A cargo drone's rectangular frame has a long beam on each side, with a winch hanging from both. Places are measured from the middle of the beam's length, nose end negative.

- Ends: each slides over a corner fitting's spigot, 25.4 mm wide, 45.4 mm high and 48 mm long. The fittings' shoulders are 886 mm apart. Vertical M6 screws, from above and below, hold each end, 12 and 38 mm from the shoulder.
- Winch: vertical M6 through-bolts at 30 and 225 mm.
- Electronics tray: horizontal M5 through-bolts at −370 and −322 mm, at mid-height.
- Cable clips and arm cradles: horizontal M5 through-bolts at ±294 mm, 15 mm above and below mid-height.
- Worst load: 456 N m of vertical bending at the front winch bolt.
- Outdoors, wet; left and right should be the same piece.
- 40,000 a year.

The spigots want a bore of about 26 × 46 mm. A 2 mm wall makes that a box tube of 30 × 50 mm, which leaves 0.3 mm of play on each side of the spigot.

The worst section is at the front winch bolt, where both the top and bottom walls are drilled. What remains has a modulus of about 3,260 mm³ at the bottom, which has the larger hole, so 456 N m gives 140 MPa. 6061-T6 yields at about 240 MPa, and it extrudes and anodises well.

Tightened bolts would dent 2 mm walls. At each through-bolt one wall is therefore opened to 8.1 mm for M5 or 9.1 mm for M6. A spacer sleeve goes in there and stands on the inside of the far wall, which has only the clearance hole. The end screws need no sleeves, since the spigot backs the wall.

The beam is sawn to 886 mm and drilled in a jig. It has no bends, welds or milled faces, and the same piece fits either side.

The model, in CadQuery:

```python
"""Side beam."""

import cadquery as cq

SIDES = (1, -1)
CLEAR = {3: 3.4, 4: 4.5, 5: 5.5, 6: 6.6, 8: 9}  # clearance holes, ISO 273
BEAM_W, BEAM_H, BEAM_WALL, BEAM_R = 30, 50, 2, 1
CROSS_Y = 478
CRUSH_SLEEVE = {5: 8, 6: 9}
SHOULDER = 35
SPIGOT_SCREWS = (47, 73)
SIDE_L = 2 * (CROSS_Y - SHOULDER)
TRAY_BOLTS, CLIP_Y, CLIP_BOLTS, WINCH_BOLTS = (-370, -322), (-294, 294), (-15, 15), (30, 225)  # along a side beam, but a clip's bolts above and below its axis

upright_bolts = [(0, y) for y in WINCH_BOLTS]
level_bolts = [(y, 0) for y in TRAY_BOLTS] + [(y, z) for y in CLIP_Y for z in CLIP_BOLTS]
spigots = [(0, end * (SIDE_L / 2 + SHOULDER - a)) for end in SIDES for a in SPIGOT_SCREWS]


def beam_holes(plane, points, d, across):
    """Clearance holes through both walls."""
    return cq.Workplane(plane).pushPoints(points).circle(CLEAR[d] / 2).extrude(across, both=True)


def sleeve_holes(plane, origin, points, d, depth):
    """Crush sleeve holes through the wall at the origin."""
    return cq.Workplane(plane, origin=origin).pushPoints(points).circle((CRUSH_SLEEVE[d] + 0.1) / 2).extrude(depth)


beam = (
    cq.Workplane("XZ")
    .rect(BEAM_W, BEAM_H)
    .extrude(SIDE_L / 2, both=True)
    .edges("|Y")
    .fillet(BEAM_R)
    .cut(
        cq.Workplane("XZ")
        .rect(BEAM_W - 2 * BEAM_WALL, BEAM_H - 2 * BEAM_WALL)
        .extrude(SIDE_L, both=True)
    )
)

result = (
    beam
    .cut(sleeve_holes("XY", (0, 0, -BEAM_H / 2), upright_bolts, 6, 3 * BEAM_WALL))
    .cut(sleeve_holes("YZ", (BEAM_W / 2, 0, 0), level_bolts, 5, -3 * BEAM_WALL))
    .cut(beam_holes("XY", upright_bolts + spigots, 6, BEAM_H))
    .cut(beam_holes("YZ", level_bolts, 5, BEAM_W))
)
```
